Design the main body of a small bevel-free differential. Datum: the mid-plane between its two sun gears, z along the axis.

- Suns: 11 mm over the teeth, 5 mm wide, outer faces at z ±7.5; this side's shaft is 4.97 mm and leaves toward +z, into a 12 mm yoke whose face lies at z 17.
- Four planets: 9 mm over the teeth, 15 mm long between z ±7.5, on a 9 mm radius at 26.4° either side of the x axis. Their 2.95 mm journals reach z 10.5.
- Steel ring gear: z −0.5 to 7.5, bore 31 mm. Two round lugs, 10 mm in diameter, stand into the bore at y ±13.5, tapped M3 at y ±11.5; 3 mm fillets join them to the bore.
- Cover: closes the −z end at z −8.6 with a spigot 29.45 mm across and 1 mm long. Its two M3 screws run on into the ring gear.
- Bearing: 10 × 15 × 4, inner face at z 11.5.
- Room in the housing: 34.4 mm across, z ±11.5.

Shocks reach 2.7 N m. It is packed with grease. One per robot, 20 a year.

Steel journals turn in this body without bushes, so it is acetal, which runs well against greased steel. It is turned from bar, and the pockets are milled.

- **Ring seat:** 30.95 mm, a slip fit, against a 33 mm shoulder at z −0.5. Two notches take the lugs, so torque passes by shape and not by screw friction: 2.7 N m at 13.5 mm is 100 N a lug, a few MPa over 8 mm of length.
- **Screws:** 3.2 mm holes let the cover's screws through the shoulder into the steel lugs. They clamp cover, case and ring together, and no thread is cut in plastic.
- **Gear rooms:** 12 mm for the sun and 9.8 mm for each planet, which leaves 1.6 mm of wall outside the planets.
- **Journals:** 3 mm holes, right through the end wall.
- **Hub:** 10.06 mm for a press fit. The bearing squeezes it, so its bore is 5.1 mm and the sun's shaft stays free.

The part in FreeCAD (millimetres):

```python
"""Differential case."""

import math
import FreeCAD as App
import Part
from FreeCAD import Vector

SIDES = (1, -1)  # toward +y, toward -y
LEAD_IN = 0.4
DIFF_BEARING = (10, 15, 4)  # 6700
FINE_MODULE = 0.5
SUN_TEETH, PLANET_TEETH = 20, 16


def polar(radius, degrees, centre=(0, 0)):
    return (centre[0] + radius * math.cos(math.radians(degrees)), centre[1] + radius * math.sin(math.radians(degrees)))


GEAR_X = (-0.5, 7.5)
DIFF_D, DIFF_ROOM, DIFF_FACE, DIFF_HUB_END, DIFF_BEARING_X = 33, 7.6, 11, 16.2, 11.5
DIFF_SHOULDER_D, DIFF_SPIGOT_D, DIFF_SPIGOT_L, DIFF_SCREW_R = 11.6, 29.5, 1, 11.5
DIFF_SCREW_HOLE = 3.2
RING_BORE, RING_PLAY = 31, 0.05
RING_LUG_D, RING_LUG_R, RING_LUG_FILLET = 10, 13.5, 3
DIFF_HUB_GRIP, SUN_BORE = 0.06, 5.1  # pressing its bearing on closes a hub's bore to 5.04, which leaves the sun's shaft 0.07
JOURNAL_D = 3
SUN_ROOM_D, PLANET_ROOM_D = 12, 9.8
PLANET_R = FINE_MODULE * (SUN_TEETH + PLANET_TEETH) / 2
PLANET_SPREAD = math.degrees(math.asin(FINE_MODULE * PLANET_TEETH / 2 / PLANET_R))
PLANET_ANGLES = [pair + way * PLANET_SPREAD for pair in (0, 180) for way in (-1, 1)]
DIFF_SCREWS = [(0, way * DIFF_SCREW_R) for way in SIDES]


def barrel(span, d, place=(0, 0)):
    """A boss or bore along z."""
    return Part.makeCylinder(d / 2, span[1] - span[0], Vector(place[0], place[1], span[0]))


def chamfered(shape, z, chamfer=0.3):
    """Chamfers the round edge at the end of a turned piece."""
    return shape.makeChamfer(chamfer, [e for e in shape.Edges if abs(e.CenterOfMass.z - z) < 1e-4])


def ring_seat(play=0):
    """The ring gear's opening, a circle less two lugs; with play, the section of the case that it sits on."""
    r = (RING_BORE - play) / 2
    lug_r = (RING_LUG_D + play) / 2
    fillet = RING_LUG_FILLET - play / 2
    # centre of a fillet, which touches the circle from inside and the lug from outside
    y = ((r - fillet) ** 2 - (lug_r + fillet) ** 2 + RING_LUG_R ** 2) / (2 * RING_LUG_R)
    x = math.sqrt((r - fillet) ** 2 - y ** 2)

    def corner(side, way):
        """A fillet's points: on the circle, halfway, on the lug."""
        centre = Vector(side * x, way * y, 0)
        outward = centre * (1 / (r - fillet))
        inward = (Vector(0, way * RING_LUG_R, 0) - centre) * (1 / (lug_r + fillet))
        middle = (outward + inward).normalize()
        return centre + outward * fillet, centre + middle * fillet, centre + inward * fillet

    # counterclockwise, half a turn at a time
    arcs = []
    for way in SIDES:
        before = corner(way, -way)
        first = corner(way, way)
        second = corner(-way, way)
        arcs += [
            Part.Arc(before[0], Vector(way * r, 0, 0), first[0]),
            Part.Arc(first[0], first[1], first[2]),
            Part.Arc(first[2], Vector(0, way * (RING_LUG_R - lug_r), 0), second[2]),
            Part.Arc(second[2], second[1], second[0]),
        ]
    return Part.Face(Part.Wire([arc.toShape() for arc in arcs]))


def planet_places():
    return [polar(PLANET_R, angle) for angle in PLANET_ANGLES]


mouth = -DIFF_ROOM - DIFF_SPIGOT_L

# outside
flange = chamfered(barrel((mouth, GEAR_X[0]), DIFF_D), mouth)
body = ring_seat(RING_PLAY).extrude(Vector(0, 0, DIFF_FACE - GEAR_X[0]))
body.translate(Vector(0, 0, GEAR_X[0]))
shoulder = barrel((DIFF_FACE, DIFF_BEARING_X), DIFF_SHOULDER_D)
hub = chamfered(barrel((DIFF_BEARING_X, DIFF_HUB_END), DIFF_BEARING[0] + DIFF_HUB_GRIP), DIFF_HUB_END)
# the first step of the hub carries the end chamfer of the shoulder's side only at the hub's end
case = flange.multiFuse([body, shoulder, hub]).removeSplitter()

# bores
bores = [
    barrel((mouth, DIFF_HUB_END), SUN_BORE),
    barrel((mouth, -DIFF_ROOM), DIFF_SPIGOT_D),
    Part.makeCone(DIFF_SPIGOT_D / 2 + LEAD_IN, DIFF_SPIGOT_D / 2, LEAD_IN, Vector(0, 0, mouth)),
    barrel((-DIFF_ROOM, DIFF_ROOM), SUN_ROOM_D),
]
bores += [barrel((-DIFF_ROOM, DIFF_ROOM), PLANET_ROOM_D, place) for place in planet_places()]
bores += [barrel((DIFF_ROOM, DIFF_FACE), JOURNAL_D, place) for place in planet_places()]
bores += [barrel((-DIFF_ROOM, GEAR_X[0]), DIFF_SCREW_HOLE, place) for place in DIFF_SCREWS]
for bore in bores:
    case = case.cut(bore)

result = case.removeSplitter()
Part.show(result)
```
